- One of a pair that joins a servo's crank to the lever of a drone's retracting leg.
- Both pins are 5 mm hardened dowels, 23.25 mm apart; the link swings on both.
- It runs in a gap of 5.3 mm between crank and lever. The lever's dowel stands 4.5 mm out of the lever, and the last 0.5 mm of that is chamfered.
- With the leg down, its flank rests on a fixed 3 mm pin. That pin's centre is 9 mm along from the crank's pin and 6 mm to the side of the line between the two dowels.
- A hard landing pushes it end to end with 3.2 kN. Lifting the leg pulls with up to 180 N, shared by the pair.
- Every gram flies. Outdoors, with some oil.
- 160 a year.

The landing push of 3.2 kN settles the material. On the crank's 5 mm pin, which fills the 5 mm thick eye, it makes 128 MPa of bearing pressure. The lever's pin is shorter and bears on as little as 3.7 mm of its eye, which makes 173 MPa. The 9 × 5 mm shank sees 71 MPa. Aluminium 7075-T6 takes all three with room to spare, at about a third of steel's weight.

The thickness of 5 mm leaves 0.3 mm in the gap. The width follows from the stop: its near side lies 4.5 mm from the centre line, so a 9 mm link with straight flanks meets it when the leg is down. Round ends leave 2 mm of metal outside each eye, enough for the small pull of lifting.

The bores are 5.04 mm, a running fit. The distance between them decides at what angle the lowered leg stands, about 0.4° for each 0.1 mm, so both are reamed in the same milling set-up that cuts the outline.

CAD program (FreeCAD, mm):

```python
"""Link."""

import math
import FreeCAD as App
import Part
from FreeCAD import Vector

RUNNING = 0.04
SERVO_AT = (-15, 26.5)
CRANK, OVER_CENTRE, LEVER, LEVER_ANGLE, LINK_PIN, LINK_W, LINK_T = 7.4, 3, 14, 42, 5, 9, 5


def polar(radius, angle, centre=(0, 0)):
    return (centre[0] + radius * math.cos(math.radians(angle)), centre[1] + radius * math.sin(math.radians(angle)))


LEVER_PIN = polar(LEVER, LEVER_ANGLE)
CRANK_ANGLE = math.degrees(math.atan2(LEVER_PIN[1] - SERVO_AT[1], LEVER_PIN[0] - SERVO_AT[0])) + OVER_CENTRE
CRANK_PIN = polar(CRANK, CRANK_ANGLE, SERVO_AT)
LINK = math.dist(CRANK_PIN, LEVER_PIN)

r = LINK_W / 2
outline = Part.Wire([
    Part.LineSegment(Vector(0, -r, 0), Vector(LINK, -r, 0)).toShape(),
    Part.Arc(Vector(LINK, -r, 0), Vector(LINK + r, 0, 0), Vector(LINK, r, 0)).toShape(),
    Part.LineSegment(Vector(LINK, r, 0), Vector(0, r, 0)).toShape(),
    Part.Arc(Vector(0, r, 0), Vector(-r, 0, 0), Vector(0, -r, 0)).toShape(),
])
link = Part.Face(outline).extrude(Vector(0, 0, LINK_T))
for x in (0, LINK):
    link = link.cut(Part.makeCylinder((LINK_PIN + RUNNING) / 2, LINK_T + 2, Vector(x, 0, -1)))

result = link
Part.show(result)
```
